Insulate the wires of a 480 V motor winding from the steel slot that they lie in. The slot is 120 mm long. Measured from the motor's axis, it runs from radius 43.2 mm, where it is 6.1 mm wide, to radius 55.3 mm, where it is 9.3 mm wide with 1.75 mm corners; a 2.4 mm mouth opens toward the axis. Sixty wires of 0.85 mm fill it, and a separate wedge shuts the mouth, its legs reaching along the inside of the insulation to radius 46.7 mm. At each end the wires run straight for 3.5 mm before they bend, and need at least 2.5 mm of surface path to the steel. The winding is varnished in place and may reach 140 °C. Each motor has 24 slots, which makes 120,000 pieces a year.

The piece has to cover three sides of a long slot and take as little room from the copper as it can. I make it a channel in class F polyester faced with aramid paper, bought as a profile and cut to length, so that no forming is left to do at 120,000 a year.

The outside follows the slot, including its bottom corners. The wall is 0.5 mm. Round a path of about 31 mm that takes some 15 mm² of the slot's 92 mm², which is why I go no thicker.

The channel is open toward the axis and stops at radius 43.3 mm, 0.1 mm short of the slot's shoulders. The wedge's legs can then lap the inside of both flanks and close the path there.

The length is 126 mm. The 3 mm that stands out at each end gives the surface path, and it stops 0.5 mm before the wires bend, so the bend doesn't tear the edge.

The part in OpenSCAD (millimetres):

```openscad
// Slot liner.

$fn = 96;

SHEET_T = 0.5;
SHEETS = 240;
STACK_L = SHEET_T * SHEETS;
SLOTS = 24;
TOOTH_W = 5.2;
SLOT_TOP = 43.2;
SLOT_BOTTOM = 55.3;
SLOT_R = 1.75;
SLOT_PITCH = 360 / SLOTS;
LINER_T = 0.5;
LINER_OVER = 3;
eps = 0.01;

function slope(length, angle) = length * tan(angle);

// Between parallel teeth.
function slot_half_width(radius) =
    slope(radius, SLOT_PITCH / 2) - TOOTH_W / 2 / cos(SLOT_PITCH / 2);

// A point that far inside the slot's flank.
function flank(radius, inset) =
    [radius, slot_half_width(radius) - inset / cos(SLOT_PITCH / 2)];

// The slot along x, from that radius to its bottom.
module slot_profile(start, inset = 0) {
    corner = flank(start, inset);
    centre = flank(SLOT_BOTTOM - SLOT_R, SLOT_R);
    hull() {
        polygon([
            [corner.x, -corner.y],
            [centre.x, -centre.y],
            centre,
            corner
        ]);
        for (side = [-1, 1])
            translate([centre.x, side * centre.y])
                circle(r = SLOT_R - inset);
    }
}

LINER_L = STACK_L + 2 * LINER_OVER;
LINER_START = SLOT_TOP + 0.1;

module slot_liner() {
    difference() {
        linear_extrude(height = LINER_L, center = true)
            slot_profile(LINER_START);
        linear_extrude(height = LINER_L + 2 * eps, center = true)
            slot_profile(SLOT_TOP, LINER_T);
    }
}

slot_liner();
```
